An infrared obstacle sensor looks forward through the bumper of a floor robot. We need the window that closes its opening. The datum is the robot's vertical axis and the floor; the front is -y.

1. The opening is 48 x 26 mm with 4 mm corners, x ±24 and 31 to 57 mm above the floor.
2. The bumper wall is 2.5 mm thick. Its inside is a cone of 157.2 mm radius at mid-window, leaning inward by 0.6 degrees toward the top.
3. The sensor has three 8 mm lenses at x -12, 0 and 12, 43.5 mm up, with their fronts at y -142. The bumper moves up to 3 mm toward them.
4. Infrared must pass without being bent; the inside shouldn't be seen.
5. Furniture that strikes the bumper mustn't scratch the window.
6. It goes in from behind. 50,000 a year.

Smoke-tinted polycarbonate passes infrared and hides the sensor. Moulded in a polished cavity, it needs no later work.

A pane that followed the curved wall would act as a weak lens. I make the pane flat on both faces and 2.2 mm thick, from y -155.5 to -153.3. Only at its two ends does the cone of the wall cut the front back, by up to 0.2 mm over the last 1.5 mm at most; the lenses end at x ±16, well inside that. In the middle it then lies about 4 mm behind the bumper's outer face, so furniture meets the bumper first. With the bumper pushed in, 8 mm remain to the lenses.

Round the pane runs a frame that reaches 2.4 mm beyond the opening. Its front follows the cone of the wall, 0.05 mm inside it, which leaves a thin, even film for glue. The frame is nearly 4 mm thick at the middle of the long sides and about 1.6 at the ends, because the back stays flat. That flat back is also where the mould parts, and the recess in front opens by 2 degrees to draw.

The model, in FreeCAD:

```python
"""Front window."""

import math
import FreeCAD as App
import Part
from FreeCAD import Vector

WALL = 2.5
THIN = 1.6
DRAFT = 0.6
LEAN = math.tan(math.radians(DRAFT))
RADIUS = 160
RIM_Z = 78
SKIRT_Z = 18
FRONT_WINDOW = (-24, 24, 31, 57)
FRONT_WINDOW_Y = -155.5


def grown(box, by):
    return box[0] - by, box[1] + by, box[2] - by, box[3] + by


RIM_R = RADIUS - (RIM_Z - SKIRT_Z) * LEAN


def front_opening(y, more=0):
    """Wire of the rounded opening, in the plane at y."""
    x0, x1, z0, z1 = grown(FRONT_WINDOW, more)
    r = 4 + more
    centres = [(x1 - r, z1 - r), (x0 + r, z1 - r), (x0 + r, z0 + r), (x1 - r, z0 + r)]
    corners = []
    for i, (x, z) in enumerate(centres):
        angles = [math.radians(90 * i + a) for a in (0, 45, 90)]
        corners.append([Vector(x + r * math.cos(a), y, z + r * math.sin(a)) for a in angles])
    edges = []
    for corner, following in zip(corners, corners[1:] + corners[:1]):
        edges.append(Part.Arc(*corner).toShape())
        edges.append(Part.LineSegment(corner[2], following[0]).toShape())
    return Part.Wire(edges)


def tapered_opening(y, more, depth, slope):
    """The opening carried from y toward -y, narrowing by slope on every side."""
    return Part.makeLoft([front_opening(y, more), front_opening(y - depth, more - depth * slope)], True, True)


def wall_inside(beyond):
    """The space within the bumper's wall, to beyond its inside face."""
    low, high = RADIUS - WALL, RIM_R - WALL
    return Part.makeCone(low + beyond, high + beyond, RIM_Z - SKIRT_Z, Vector(0, 0, SKIRT_Z))


window = tapered_opening(FRONT_WINDOW_Y + THIN + 0.6, 2.4, 8, LEAN)
window = window.common(wall_inside(-0.05))
window = window.cut(tapered_opening(FRONT_WINDOW_Y, -0.3, 8, -math.tan(math.radians(2))))

result = window
Part.show(result)
```
